- The middle of a servo motor's housing: it holds the stator, joins the two end brackets and leads about 95 W of heat away. Distances run rearward from its front face.
- Stator: steel ring, 82.1 mm across, from 14 to 68 mm. It must stay tight up to 125 °C. A dowel of 3 x 8 mm in its rear end, at radius 40.3 and 60°, sets its angle.
- Front bracket: spigot 81 js7, 4.5 long; four M5 screws on a 94 mm circle at 60° and every 90°, reaching 7.8 mm in.
- Rear bracket, at 73.5 mm: spigot 84.06 js7, 4.5 long; four M4 screws on the same circle at 30° and every 90°, reaching 6.5 mm in.
- Both joints: an O-ring on each spigot, 1.3 to 3.3 mm from its root, seals in the frame's bore to IP67. The frame's end faces stand 73.5 ± 0.04 mm apart, which sets the rear bearing's preload.
- Outside: no wider than the brackets' 90 mm square. M6 screw heads of 10 mm, on the diagonals of a 100 mm circle, must pass along it.
- Peak torque 9.5 N m; 10,000 a year.

The section can stay the same from end to end, so I extrude it in 6063-T6, saw it 2 mm over length and face its front end. Seated on that face, it has its rear faced to 73.5 ± 0.04 mm and all its bores cut in one chucking, which keeps stator and spigots in line. The screw heads reach in to radius 45, so the body is an 89 mm tube. Four flat arms, 56.5 wide, give the end screws their metal: threads 10 deep for M5 and 8 for M4.

The stator bore is 82 M7, shrunk on with 0.10 to 0.135 mm. At 125 °C aluminium outgrows steel by 82 × 11e-6 × 105 = 0.095 mm, so the loosest fit only just grips, and the dowel backs it up against turning. The front bore of 81 leaves a 0.5 mm shoulder that stops the stator. The rear bore is 84, so the stator can enter there; shrinking should open it by about 0.06, which suits the spigot. A round keyway, 14 mm long from the rear, takes the dowel. The outside is painted.

The model, in CadQuery:

```python
"""Frame. z = 0 is its front face, and its rear lies toward -z.
FRAME_Z and STACK_Z count from the motor's mounting face, 14 mm in front of the frame."""

import math
import cadquery as cq

FLANGE = 90
ARM_W = 56.5  # the four flat sides
ARM_R = 2
WAIST_D = 89  # the tube between them, which the heads of the mounting screws pass
WAIST_R = 4
FRONT_L = 14
FRAME_L = 73.5
FRAME_Z = -FRONT_L
SCREW_CIRCLE = 94
FRONT_SCREW_A = 60  # the front screws stand on one side of each flat,
REAR_SCREW_A = 30  # the rear screws on the other
PITCH = {2: 0.4, 3: 0.5, 4: 0.7, 5: 0.8}
FRONT_SPIGOT_D = 81  # both brackets sit in the frame with H7/js7, which centres the rotor in the stator
REAR_SPIGOT_D = 84  # its bore in the frame passes the stator and its key
LEAD_IN = 0.5
FRAME_TAPS = {5: 10, 4: 8}  # thread: depth
TAP_RUN_OUT = 3  # pitches of plain hole under a thread
REAR_BORE_L = 4.8  # for the rear spigot
KEYWAY_L = 14  # from the rear face
STATOR_D = 82  # the frame's bore, M7
STACK_Z = -28  # the stator's front face
STATOR_KEY = (3, 8)  # diameter and length of the dowel, which lies in a notch of the stator and in the frame's keyway
STATOR_KEY_R, STATOR_KEY_A, STATOR_KEY_PLAY = 40.3, 60, 0.1


def tan(degrees):
    return math.tan(math.radians(degrees))


def polar(radius, angle):
    return radius * math.cos(math.radians(angle)), radius * math.sin(math.radians(angle))


def circle_of(radius, count, start):
    return [polar(radius, start + 360 * k / count) for k in range(count)]


FRONT_SCREWS = circle_of(SCREW_CIRCLE / 2, 4, FRONT_SCREW_A)
REAR_SCREWS = circle_of(SCREW_CIRCLE / 2, 4, REAR_SCREW_A)


def turned(*points):
    """A section revolved about z, through (radius, z) points."""
    return cq.Workplane("XZ").polyline(points).close().revolve(360, (0, 0, 0), (0, 1, 0))


def cross_body(size, length):
    """The housing's body: four flats on a tube, with room in the corners for the mounting screws."""
    arm_w = ARM_W + size - FLANGE
    arm_x = cq.Workplane("XY").rect(size, arm_w).extrude(-length).edges("|Z").fillet(ARM_R)
    arm_y = cq.Workplane("XY").rect(arm_w, size).extrude(-length).edges("|Z").fillet(ARM_R)
    return (
        cq.Workplane("XY")
        .circle((WAIST_D + size - FLANGE) / 2)
        .extrude(-length)
        .union(arm_x)
        .union(arm_y)
        .edges("|Z")
        .filter(lambda e: math.hypot(e.Center().x, e.Center().y) < FLANGE / 2)
        .fillet(WAIST_R)
    )


def tapped_hole(thread, depth):
    """A blind thread going down from z = 0, with the drill's run-out and point."""
    core, end = (thread - PITCH[thread]) / 2, -depth - TAP_RUN_OUT * PITCH[thread]
    return turned((0, 0), (thread / 2, 0), (thread / 2, -depth), (core, -depth), (core, end), (0, end - core * tan(20)))


front, seat, rear, shoulder, step = FRONT_SPIGOT_D / 2, STATOR_D / 2, REAR_SPIGOT_D / 2, STACK_Z - FRAME_Z, REAR_BORE_L - FRAME_L
bore = turned((0, 0), (front + LEAD_IN, 0), (front, -2 * LEAD_IN), (front, shoulder), (seat, shoulder), (seat, step + LEAD_IN), (seat + LEAD_IN, step), (rear, step),
              (rear, 2 * LEAD_IN - FRAME_L), (rear + LEAD_IN, -FRAME_L), (0, -FRAME_L))
keyway = (
    cq.Workplane("XY", origin=(0, 0, -FRAME_L))
    .pushPoints([polar(STATOR_KEY_R + STATOR_KEY_PLAY, STATOR_KEY_A)])
    .circle(STATOR_KEY[0] / 2)
    .extrude(KEYWAY_L)
)
frame = cross_body(FLANGE, FRAME_L).cut(bore).cut(keyway)

front_hole = tapped_hole(5, FRAME_TAPS[5])
for x, y in FRONT_SCREWS:
    frame = frame.cut(front_hole.translate((x, y, 0)))

rear_hole = tapped_hole(4, FRAME_TAPS[4]).rotate((0, 0, 0), (1, 0, 0), 180)
for x, y in REAR_SCREWS:
    frame = frame.cut(rear_hole.translate((x, y, -FRAME_L)))

result = frame
```
